Design the fixed half of the plain bearing on which an engine stand's head turns. Datum: where the bearing's axis crosses the post's centre line.

The post under it is 50 mm wide and 60 mm deep, with a saddle for a 76.1 mm tube; the two are welded. A 55 mm spindle turns inside. The spindle is welded to a head plate, whose flat back must bear on the sleeve's front face 50 mm ahead of datum. That weld stands 6 mm out round the spindle and 6 mm back from the plate. A handle crosses the spindle's tail, its near side 71 mm behind datum.

A 12 mm pin drops through at datum to lock the spindle and reaches 42 mm below the axis. The engine weighs 8.9 kN, 370 mm ahead. Turning is by hand, with grease. Lathe time is scarce, and we make 3,000 a year.

Hand turning favours a long bearing, because a short one multiplies the forces that cause friction. I use the room up to the handle: 120 mm in all, from 50 mm ahead of datum to 70 mm behind, which leaves 1 mm. The rear mouth then carries 8.9 × 328 / 112 = 26 kN.

The material is seamless S355 tube, 76.1 × 10. Its 56.1 mm bore is used as drawn and gives the spindle 1.1 mm of play, so the lathe only works on the front end.

There the face is turned flat and recessed 70 mm wide and 7 mm deep, which clears the 67 mm weld. A rim 3 mm wide is left for the head plate to bear on. A 1 mm chamfer at the recess's floor leads the spindle in.

One 13 mm hole goes through both walls for the lock pin. The bore is masked when the post is coated.

CAD program (CadQuery, mm):

```python
"""Sleeve. The origin is on the post's axis."""

import cadquery as cq

SLEEVE_D, SLEEVE_BORE, SLEEVE_L, SLEEVE_FRONT = 76.1, 56.1, 120, 50  # 2 1/2 inch pipe; its front face lies ahead of the post's axis
RECESS_D, RECESS_L, LEAD_IN = 70, 7, 1  # clears the spindle's weld; the head plate bears on the rim round it
INDEX_HOLE = 13

sleeve = (
    cq.Workplane("XY", origin=(0, 0, SLEEVE_FRONT))
    .circle(SLEEVE_D / 2)
    .extrude(-SLEEVE_L)
    .faces(">Z")
    .workplane()
    .cboreHole(SLEEVE_BORE, RECESS_D, RECESS_L)
)
sleeve = (
    sleeve.faces("|Z")
    .faces(">Z[1]")
    .edges(cq.selectors.RadiusNthSelector(0))
    .chamfer(LEAD_IN)
)

index_hole = cq.Workplane("XZ").circle(INDEX_HOLE / 2).extrude(SLEEVE_D, both=True)

result = sleeve.cut(index_hole)
```
